Each of a robot's four swivel casters needs a seat that joins it to the suspension. One design should serve all four places.

Take the swivel axis as x = y = 0 and the top of the caster's plate as z = 0. That plate is 92 (x) by 76 (y) and 4 thick, with four 9 mm holes at 70 x 54 for M8.

At the rear, the seat meets the flat side of an upright steel arm at y = 65. The arm reaches from z = -10 to 14 and ends at x = 15. At the front, a 12 mm thick upright steel beam stands on the seat's top, centred on x = 0 and running from y = -25 to 75.

The wheel touches the floor 25 off the swivel axis, in any direction. Worst loads are 550 N at a rear caster and 800 N at a front one. Yearly need: 480.

One flat plate does both jobs if it covers the caster's plate and runs on to the arm. That makes it 92 x 103, from y = -38 to 65. It is laser-cut from S235, which welds to arm and beam.

At the rear only its edge is welded, and the arm ends 15 past the axis, so 55 mm of the edge are joined, after the rounded corner. The wheel can stand 65 + 25 = 90 mm from the arm. In 8 mm plate that gives 550 N × 90 mm / 587 mm³ = 84 MPa. At the front the beam stands across the plate, and the lever is much shorter.

The 8 mm also gives M8 a thread one diameter long, so the caster's bolts go in from below without nuts. The four threads are cut after welding. Corners are rounded to 6.

CAD program (FreeCAD, mm):

```python
"""Caster pad."""

import FreeCAD as App
import Part
from FreeCAD import Vector

TRACK = 600
RIM_WEB = 10
HUB_FACE = 35
ARM_Y = (TRACK - RIM_WEB) / 2 - HUB_FACE  # the arm's inner face
CASTER_PLATE = (92, 76, 4)
CASTER_HOLES = (70, 54)
REAR_CASTER = (300, 195)
PAD_T = 8
PAD_REACH = ARM_Y - REAR_CASTER[1]
Z = Vector(0, 0, 1)
SIDES = (-1, 1)


def corners(length, width, z=0):
    return [Vector(a * length / 2, b * width / 2, z) for a in SIDES for b in SIDES]


def holes(shape, points, d, depth, way=Z):
    """Holes into a face that looks along way."""
    return shape.cut([Part.makeCylinder(d / 2, depth, p, way * -1) for p in points])


half = CASTER_PLATE[1] / 2
pad = Part.makeBox(CASTER_PLATE[0], half + PAD_REACH, PAD_T, Vector(-CASTER_PLATE[0] / 2, -half, 0))
pad = pad.makeFillet(6, [e for e in pad.Edges if e.BoundBox.ZLength > PAD_T / 2])
pad = holes(pad, corners(*CASTER_HOLES, PAD_T), 8, PAD_T)

result = pad
Part.show(result)
```
